- Holds the pump motor inside a sealed turret and carries its heat to the turret's floor.
- Datum: top of that floor, on the motor's axis. The floor is 2.5 mm ABS with pool water, up to 35 °C, beneath.
- Motor: can 35.8 x 50 mm with edges rounded to 1 mm, 175 g, shaft down, face at 11.5 mm height. Two M3 threads at x = ±12.5 mm; a 13 mm pilot, 4.5 mm long, which a boss in the floor centres. That boss is 16.6 mm wide and 8.7 mm high.
- Torque 0.045 N m, peak 0.085 N m; heat 5.6 W.
- Fixing points in the floor, for 2.9 x 9.5 mm thread-forming screws: (±41, -8) and (±20, -48) mm.
- A 195 g battery stands behind; its sleeve begins at y = 18.3 mm. Weight toward -y helps the balance.
- Nine leads, to 1.8 mm thick, need room ahead of the motor for loops of 11 mm radius.
- The turret's inner wall lies at y = -63.2 mm and, at its widest, x = ±46.8 mm.
- 60,000 a year.

A plastic holder would trap the 5.6 W. Zinc conducts it, casts thin walls in one shot, and adds weight opposite the battery.

The 2.5 mm foot fills the floor from wall to wall, up to y = 16.5 mm. About 50 cm² touches the floor. Through the ABS that means 5.6 x 0.0025/(0.18 x 0.005) = 16 K; with the films on both sides I expect some 22 K, to be tested. Thermal paste fills the joint.

The motor sits on a 2.5 mm seat with clearance holes for its two screws and the pilot, since the floor's boss does the centring. A collar, open toward the battery, rises 15.5 mm round the can and takes up its heat. It is bored 35.9 mm at the seat and opens upward for draft. The seat is hollow underneath, for even walls and room for the boss.

Ahead of the collar, a well 26 mm wide holds the leads' loops. Inner corners round the floors and the seat have 0.7 mm fillets for the metal's flow. The upright corners between well and collar are rounded to 1.2 mm: inside the well they close to about 52°, and left sharp they would put a thin edge on the die. The larger radius lets the floors' fillets run round them.

The model, in CadQuery:

```python
"""Cradle. A zinc casting: the motor's seat, a collar round its can, a wide foot and a well for the leads' slack.

Bedded in thermal paste, it passes the motor's 5.6 W through the turret's wet floor with a rise of some 22 K, and it balances the pack.
The floor's top, the brief's datum, lies at z = 163 here; x and y are the brief's."""

import math
import cadquery as cq

WALL = 2.5
DRAFT = 1
SCREW_HOLE = 3.2
BASE_Z = 163
TOWER_MID_Y = -8
FOOT = (180, -69.4, (21.3, -65.4), 52.5, (46.8, 32.7), (18, 75.4))  # the sealed wall runs down from this section
GASKET_D = 3
GASKET_SQUEEZE = 0.8
GLAND_INSET = 2
SPIGOT_INSET = GLAND_INSET + GASKET_D - GASKET_SQUEEZE
MOTOR_D = 35.8
MOTOR_Z = 174.5
MOTOR_PILOT = 13
MOTOR_PCD = 25
CRADLE_SCREWS, CRADLE_END, CRADLE_TOP, CRADLE_FILLET = [(41, -8), (20, -48)], 16.5, 190, 0.7
LEAD_WELL = (26, 44)
LEAD_WELL_Y = -32


def slope(degrees):
    return math.tan(math.radians(degrees))


def both(half):
    """The right half's corners, and their mirror images on the way back."""
    return [*half, *((-x, *rest) for x, *rest in reversed(half) if x)]


def Pad(width, length, y, z0, z1, draft=DRAFT, radius=0, inset=0):
    """An oblong at z0, drawn to z1 with draft: it narrows on the way."""
    ends = []
    for z, step in ((z0, inset), (z1, inset + abs(z1 - z0) * slope(draft))):
        section = cq.Sketch().rect(width - 2 * step, length - 2 * step)
        if radius:
            section = section.vertices().fillet(radius - step)
        ends.append(section.moved(cq.Location((0, y, z))))
    return cq.Workplane("XY").placeSketch(*ends).loft(ruled=True)


def Boss(d, z0, z1, draft=DRAFT, points=((0, 0),)):
    """A round boss or hole of diameter d at z0, which narrows toward z1."""
    height = abs(z1 - z0)
    cone = cq.Solid.makeCone(
        d / 2, d / 2 - height * slope(draft), height, cq.Vector(0, 0, z0), cq.Vector(0, 0, math.copysign(1, z1 - z0))
    )
    return cq.Workplane("XY").pushPoints(points).eachpoint(lambda loc: cone.moved(loc))


def tower_section(z, nose, corner, half, crease, rear, wall=0):
    """The tower at one height: a round nose, two bowed sides, two flat quarters and a flat back."""
    corner, crease, rear = (corner[0] - 0.7 * wall, corner[1] + 0.85 * wall), (crease[0] - wall, crease[1] - 0.35 * wall), (rear[0] - 0.55 * wall, rear[1] - wall)
    wire = (
        cq.Workplane("XY", origin=(0, 0, z))
        .moveTo(-corner[0], corner[1])
        .threePointArc((0, nose + wall), corner)
        .threePointArc((half - wall, TOWER_MID_Y), crease)
        .lineTo(*rear)
        .lineTo(-rear[0], rear[1])
        .lineTo(-crease[0], crease[1])
        .threePointArc((wall - half, TOWER_MID_Y), (-corner[0], corner[1]))
        .close()
        .val()
    )
    face = cq.Face.makeFromWires(wire)
    return face.fillet2D(max(6 - wall, 1), face.Vertices()).outerWire()


def sealed_wall(inset, z0, z1, draft=DRAFT):
    """A drafted block on the outline of the wall that keeps the water out, moved in by inset at z0."""
    sections = [tower_section(z, *FOOT[1:], inset + abs(z - z0) * slope(draft)) for z in (z0, z1)]
    return cq.Workplane(obj=cq.Solid.makeLoft(sections, True))


def level(body, z):
    """The body's flat faces at height z."""
    return body.faces("|Z").filter(lambda face: abs(face.Center().z - z) < 0.01)


seat, bore = MOTOR_Z - WALL, MOTOR_D + 0.1

cradle = (
    sealed_wall(SPIGOT_INSET + 2.4, BASE_Z, BASE_Z + WALL, 2)
    .union(Pad(*LEAD_WELL, LEAD_WELL_Y, BASE_Z, CRADLE_TOP - 3, radius=5, inset=-2.6))
    .cut(Pad(*LEAD_WELL, LEAD_WELL_Y, BASE_Z + WALL, CRADLE_TOP, -1.5, radius=5))
    .union(Boss(bore + 6, BASE_Z, CRADLE_TOP))
    .cut(Boss(bore, MOTOR_Z, CRADLE_TOP, -1.5))
)

# The upright corners between well and collar; their larger radius lets the floors' fillets run round them
cradle = (
    cradle.edges()
    .filter(
        lambda edge: edge.BoundingBox().zlen > 1
        and edge.Center().y < -1
        and math.hypot(edge.Center().x, edge.Center().y) < bore / 2 + 3
    )
    .fillet(CRADLE_FILLET + 0.5)
)
well_floor, foot = sorted(level(cradle, BASE_Z + WALL).vals(), key=lambda face: face.Area())
floor_edges = [
    *(edge for wire in foot.innerWires() for edge in wire.Edges()),
    *well_floor.Edges(),
    *level(cradle, MOTOR_Z).edges().vals(),
]
cradle = cradle.newObject(floor_edges).fillet(CRADLE_FILLET)

cradle = (
    cradle.intersect(Pad(120, 100, CRADLE_END - 50, BASE_Z, CRADLE_TOP))
    .cut(Pad(22, 20, CRADLE_END, MOTOR_Z, CRADLE_TOP, -1.5))
    .cut(Boss(bore, BASE_Z, seat, 2).intersect(Pad(60, 60, CRADLE_END - 32, BASE_Z, seat, 2)))
)
cradle = level(cradle, seat).edges().fillet(CRADLE_FILLET)

cradle = (
    cradle.cut(Boss(MOTOR_PILOT + 0.5, MOTOR_Z, seat, -2))
    .cut(Boss(SCREW_HOLE, MOTOR_Z, seat, -2, both([(MOTOR_PCD / 2, 0)])))
    .cut(Boss(SCREW_HOLE, BASE_Z, BASE_Z + WALL, -2, both(CRADLE_SCREWS)))
)

result = cradle
```
